A child's toy aircraft needs a door over its flight battery that opens only with a tool and never sheds its screw.

Datum: the belly's outer face, z upward into the aircraft. The opening is 1 mm deep and 28.8 mm wide about x 0. It runs from y 26.4 forward to -22.4 where x is below -0.1, and to -17.0 elsewhere. A 5.8 mm wide bay for the screw extends it to y -28.1. Behind the rear edge, above the 1 mm floor, are two pockets 4.5 mm wide at x -11 and 10.8, reaching y 29.6.

The screw stands at (-6.5, -25.2): M2 x 8, head 3.8 mm across and 1.4 high, neck 1.45 mm. A 4 mm washer goes on its neck inside. A soft 10 g pouch lies directly on the door, also when the toy is dropped. The ground is 13.5 mm below. 200,000 a year.

The opening settles the outline, so what remains is how the door holds and how stiff it is. I mould it in ABS as a 1 mm plate, flush with the belly, with 0.2 mm of gap all round.

Two tongues, 4 mm wide, reach 2 mm past the rear edge and hook 1.8 mm over the floor behind it. The door swings in on them, and one screw closes the front.

The screw hole is 2.2 mm: the M2 thread passes, but the 4 mm washer doesn't, so the screw stays with the door.

A soft pouch must not lie on edges, so the inner face is flat where the pack rests. The stiffness comes from two ribs outside, 1.5 mm high and over 40 mm long. There is ample room for them above the ground, and they stand about level with the screw head.

CAD program (CadQuery, mm):

```python
"""Battery door. Heights count from the ground, so the belly's outer face, the brief's datum, is at z 13.5."""

import math
import cadquery as cq

WALL = 1.0                       # aircraft mouldings
PLAY = 0.2                       # between mouldings that slide into each other
BATTERY_L = 39
BATTERY_Y = 5
CUSHION_GAP = 1.5
BELLY_Z = 13.5
BAY_W = 26.8
BAY_FRONT, BAY_REAR = (BATTERY_Y + s * (BATTERY_L / 2 + CUSHION_GAP) for s in (-1, 1))
LEAD_X, LEAD_NOTCH, LOOP_FRONT = -2.5, 2.8, -21.4            # the pack's leads leave it here, and turn back into the channel
DOOR_LEDGE, DOOR_REAR, DOOR_SCREW, DOOR_BOSS = 0.8, BAY_REAR + PLAY, (-6.5, -25.2), 6
DOOR_TONGUES, TONGUE_W, TONGUE_L = (-11, 10.8), 4, 2
DOOR_RIB_H = 1.5
CAPTIVE = (2, 3.8, 1.4, 2.2, 2.4)


def slope(degrees):
    return math.tan(math.radians(degrees))


def block(x, y, z0, z1, w, l, draft):
    """A rib, w by l at z0, that narrows toward z1."""
    less = abs(z1 - z0) * slope(draft)
    return (
        cq.Workplane("XY", origin=(x, y, z0))
        .rect(w, l)
        .workplane(offset=z1 - z0)
        .rect(w - 2 * less, l - 2 * less)
        .loft(ruled=True)
    )


# the bay with the corner for the pack's leads, grown by the ledge at its front and sides
half, step = BAY_W / 2 + DOOR_LEDGE, LEAD_X + LEAD_NOTCH / 2 + DOOR_LEDGE
door = (
    cq.Workplane("XY", origin=(0, 0, BELLY_Z))
    .polyline([
        (-half, LOOP_FRONT - DOOR_LEDGE),
        (step, LOOP_FRONT - DOOR_LEDGE),
        (step, BAY_FRONT - DOOR_LEDGE),
        (half, BAY_FRONT - DOOR_LEDGE),
        (half, DOOR_REAR),
        (-half, DOOR_REAR),
    ])
    .close()
    .extrude(WALL)
    .edges("|Z and (<X or >X or <Y)")
    .fillet(1)
)

# screw ear
ear_w = DOOR_BOSS - 0.6
door = door.union(
    cq.Workplane("XY", origin=(DOOR_SCREW[0], DOOR_SCREW[1] + 2, BELLY_Z))
    .slot2D(4 + ear_w, ear_w, 90)
    .extrude(WALL)
)
door = door.cut(
    cq.Workplane("XY", origin=(*DOOR_SCREW, BELLY_Z))
    .circle(CAPTIVE[3] / 2)
    .extrude(WALL)
)

floor = BELLY_Z + WALL
rear = DOOR_REAR - 1.6
for x in DOOR_TONGUES:      # they hook over the holder's floor
    door = door.union(
        cq.Workplane("YZ", origin=(x, 0, 0))
        .polyline([
            (rear, floor),
            (DOOR_REAR, floor),
            (DOOR_REAR, floor + 0.1),
            (DOOR_REAR + TONGUE_L - 0.5, floor + 0.1),
            (DOOR_REAR + TONGUE_L, floor + 0.4),
            (DOOR_REAR + TONGUE_L, floor + 1.2),
            (rear + 1.1, floor + 1.2),
        ])
        .close()
        .extrude(TONGUE_W / 2, both=True)
    )

for x, front in ((DOOR_SCREW[0], LOOP_FRONT), (-DOOR_SCREW[0], BAY_FRONT)):       # two ribs stiffen it; its inner face stays flat for the pouch
    door = door.union(
        block(x, (front + BAY_REAR - 1) / 2, BELLY_Z, BELLY_Z - DOOR_RIB_H, WALL + 0.05, BAY_REAR - 1 - front, 1)
    )

result = door
```
